The filter lid of a pool robot is held shut by a rocking latch in the body's nose. One press with a finger, 5 to 8 N, must free it. 40,000 a year; sun and chlorinated water.

All sizes in mm from the pivot axis, x outward, z up. The body has upright slots for pivots, 4.3 wide, from y ±41 to ±45.5. Its floor is at z 4.5; beside the slots, pockets for legs, 8.6 wide, from y ±36 to ±41.2, reach down to z -4.2. A spring, 8 across, pushes up with 8 to 11 N at x -12.5; its top is at z 12.3. A keeper plate at z 15.8 ends the upward swing of the tail, and the spring well's rim ends the press after 5°. The keeper has an opening from x -8.5 to 3.5, 19 wide. Its two tongues reach down into the slots, which are open above, to z 2.2 and hold the pivots in.

The lid's catch has a shoulder facing up at z 43, from x -0.5 to 3, 16 wide. It pulls up with about 10 N; hold 30. The finger reaches in through a notch in the nose, 98 wide at z 10, whose skin lies at x 15 to 19.

One piece does it all: face, plate, two legs with 4 mm pins, tail and hook. Acetal suits pins that turn in plastic and a hook that slides over a catch. Sun makes its plain grades brittle and chlorine attacks it slowly, so it must be a UV-stabilised copolymer, and its life in pool water must be tested.

The hook overlaps the catch by 3.1 mm. At 43 mm above the pivot, 5° moves it 43 × sin 5° = 3.75 mm, so it clears. It stands almost above the pivot: 30 N at the worst edge, 2.6 mm out, turns with 78 N mm, and the spring holds with at least 8 × 12.5 = 100. The dished face is pressed about 19 mm above the pivot: 5.3 to 7.2 N for the spring. Friction at the catch can add 10 × 0.2 × 43 / 19 = 4.5 N, which makes 9.8 to 11.7 N: the latch as drawn misses the 8 N by up to 3.7. Before it is made, the hook's reach must be cut from 4.3 to 3 mm and the spring weakened to 3.5 to 4.5 N. The worst edge is then 1.3 mm out, 30 × 1.3 = 39 N mm against 3.5 × 12.5 = 44, and the press takes 6.8 to 7.5 N. The friction is assumed, so the press must still be tested.

Ribs under the 2.4 mm plate lead the lid's pull to the legs and the tail.

The piece is injection moulded without slides: the cavity reaches through the plate to the hook's underside, so the arm widens by 4° toward its root.

The model, in FreeCAD:

```python
"""Latch. A rocker on two legs: the dished face is pressed in, the tail goes down on its spring and the hook leaves the lid's catch.

The program counts from the robot's origin, not from the pivot axis, which lies at x 146, z 102.
"""

import math
import FreeCAD as App
import Part
from FreeCAD import Vector

DRAFT = 1  # degrees, on walls
FINE_DRAFT = 0.6  # degrees, on ribs and in bores
SHUT_OFF = 4  # degrees, where a mould's steel shuts on steel
ROOT_R = 0.8
CATCH_X, CATCH_Z, CATCH_W, HOOK_REACH = 149, 145, 16, 4.3  # the lid's catch, and the latch's hook over it
LATCH_W = 97
LATCH_Z = (113, 128.8)
LATCH_DISH = 0.8
LATCH_PIVOT, LATCH_PIN_D, LATCH_LEG, LATCH_PLATE, HOOK_PLAY = (146, 102), 4, (39.8, 41, 45), (114.3, 116.7), 0.3  # the leg's y: plate, shoulder, pin's end
LATCH_RIB_X, LATCH_RIB_Y, LATCH_RIB_Z = (142.6, 152.4), 11.5, (107.5, 108.5)  # ribs under the plate, and their lower edges across and along
KEEPER_Z = 117.8
SPRING_X = 133.5


def tan(degrees):
    return math.tan(math.radians(degrees))


def mirrored(half):
    """A half outline and its mirror image in the first coordinate, as one run of points."""
    return [*half, *[(-p[0], *p[1:]) for p in half[::-1] if p[0]]]


def oblong(u0, u1, v0, v1):
    return [(u0, v0), (u1, v0), (u1, v1), (u0, v1)]


def place(axis, u, v, w):
    """The point at w along the axis; u and v are the two other coordinates in the order x, y, z."""
    return Vector(*{"x": (w, u, v), "y": (u, w, v), "z": (u, v, w)}[axis])


def outline(points, axis, at, inset=0):
    """A closed wire square to the axis, through corners (u, v) or (u, v, radius), drawn in by inset."""
    spots = [Vector(p[0], p[1], 0) for p in points]
    hand = math.copysign(1, sum(a.cross(b).z for a, b in zip(spots, spots[1:] + spots[:1])))
    runs = []
    for k, p in enumerate(points):
        before = (spots[k] - spots[k - 1]).normalize()
        after = (spots[(k + 1) % len(spots)] - spots[k]).normalize()
        turn = math.atan2(before.cross(after).z, before.dot(after))
        inward = Vector(0, 0, hand).cross(before + after).normalize()
        corner = spots[k] + inward * (inset / math.cos(turn / 2))
        if len(p) > 2 and p[2]:
            radius = p[2] - inset
            reach, sag = radius * abs(math.tan(turn / 2)), radius * (1 / math.cos(turn / 2) - 1)
            runs.append([corner - before * reach, corner + inward * sag, corner + after * reach])
        else:
            runs.append([corner])
    runs, edges = [[place(axis, q.x, q.y, at) for q in run] for run in runs], []
    for run, following in zip(runs, runs[1:] + runs[:1]):
        if len(run) == 3:
            edges.append(Part.Arc(*run).toShape())
        edges.append(Part.LineSegment(run[-1], following[0]).toShape())
    return Part.Wire(edges)


def prism(points, axis, start, end, draft=0):
    """An outline extruded along the axis from start to end, narrowing by the draft."""
    first = outline(points, axis, start)
    if not draft:
        return Part.Face(first).extrude(place(axis, 0, 0, end - start))
    return Part.makeLoft([first, outline(points, axis, end, abs(end - start) * tan(draft))], True, True)


def brick(x0, x1, y0, y1, z0, z1):
    return Part.makeBox(x1 - x0, y1 - y0, z1 - z0, Vector(x0, y0, z0))


def both_sides(*solids):
    """Solids and their mirror images across the middle."""
    return [*solids, *[s.mirror(Vector(0, 0, 0), Vector(0, 1, 0)) for s in solids]]


def edges_where(part, where):
    """The edges whose middles lie where that test holds."""
    return [e for e in part.Edges if where(e.CenterOfMass)]


LATCH_TAIL = SPRING_X - 4.5
LATCH_FACE = [(161.2, LATCH_Z[0]), (164.6, LATCH_Z[1])]


def hook_width():
    """The hook's arm widens toward its root, as the steel that forms its underside does."""
    return prism(oblong(130, 160, -CATCH_W / 2 - 1, CATCH_W / 2 + 1), "z", sum(LATCH_PLATE) / 2, 160, SHUT_OFF)


(px, pz), (z0, z1), (low, high), (edge, shoulder, end) = LATCH_PIVOT, LATCH_Z, LATCH_PLATE, LATCH_LEG
(x0, _), (x1, _), level, hook, under = *LATCH_FACE, (low + high) / 2, CATCH_X - 4.7, CATCH_Z + HOOK_PLAY

latch = prism([*LATCH_FACE, (x1 - 2.8, z1), (x0 - 2.3, level), (x0 - 2.3, z0)], "y", -60, 60)
latch = latch.common(prism(mirrored([(LATCH_W / 2 - 0.5, z0, 7), (LATCH_W / 2 + 1, z1 + 4)]), "x", 150, 170))
dish = prism(mirrored([(LATCH_W / 2 - 1.5, 0.8, 6), (LATCH_W / 2 + 0.8, 32)]), "z", 0.1, -LATCH_DISH, 80)
dish.Placement = App.Placement(
    Vector(x0, 0, z0),
    App.Rotation(Vector(0, 1, 0), Vector(x1 - x0, 0, z1 - z0), Vector(z1 - z0, 0, x0 - x1), "ZXY"))
latch = latch.cut(dish)
latch = latch.fuse([
    brick(LATCH_TAIL, x0 - 1.6, -edge, edge, low, high),
    brick(LATCH_TAIL, LATCH_TAIL + 2.4, -10, 10, level, KEEPER_Z),
]).removeSplitter()
latch = latch.makeFillet(ROOT_R, edges_where(
    latch, lambda p: x0 - 3 < p.x < x0 - 1.5 and abs(p.y) < edge + 0.1 and low - 0.1 < p.z < high + 0.1))

# Ribs lead the lid's pull from the hook to the legs and the tail
half = (high - low) / 2
latch = latch.fuse([
    *[prism(oblong(x - half, x + half, 0.5 - edge, edge - 0.5), "z", level, LATCH_RIB_Z[0], FINE_DRAFT) for x in LATCH_RIB_X],
    *both_sides(prism(oblong(LATCH_TAIL + 0.5, LATCH_RIB_X[1], LATCH_RIB_Y - half, LATCH_RIB_Y + half), "z", level, LATCH_RIB_Z[1], FINE_DRAFT)),
]).removeSplitter()
latch = latch.makeFillet(ROOT_R, edges_where(
    latch, lambda p: LATCH_TAIL + 1 < p.x < x0 - 5 and abs(p.y) < edge - 1 and LATCH_RIB_Z[1] + 1 < p.z < level - 0.1))

side = [(px + u, z, r) for u, z, r in mirrored([(7, high, 0), (3.3, pz + 6, 0), (3, pz - 3, 2.5)])]
leg = prism([(edge - 2.4, high), (edge, high), (shoulder, pz - 3), (shoulder - 2.4, pz - 3)], "x", px - 8, px + 8)
leg = leg.common(prism(side, "y", 30, 50))
pin = Part.makeCylinder(LATCH_PIN_D / 2, end - edge, Vector(px, edge, pz), Vector(0, 1, 0))
latch = latch.fuse(both_sides(leg, pin)).removeSplitter()

latch = latch.cut(brick(hook - 0.4, hook + HOOK_REACH + 2.5, -CATCH_W / 2 - 2.2, CATCH_W / 2 + 2.2, 105, 125)).removeSplitter()
arm = prism([(hook - 3.8, level), (hook - 0.4, level), (hook, under), (hook + HOOK_REACH, under), (hook + HOOK_REACH, under + 1),
             (hook - 0.5, CATCH_Z + 5), (hook - 2.4, CATCH_Z + 5)], "y", -10, 10)
length = level - (low - 3)
spring_post = Part.makeCone(3.8 / 2, 3.8 / 2 - length * tan(DRAFT), length, Vector(SPRING_X, 0, level), Vector(0, 0, -1))
latch = latch.fuse([arm.common(hook_width()), spring_post]).removeSplitter()

result = latch
Part.show(result)
```
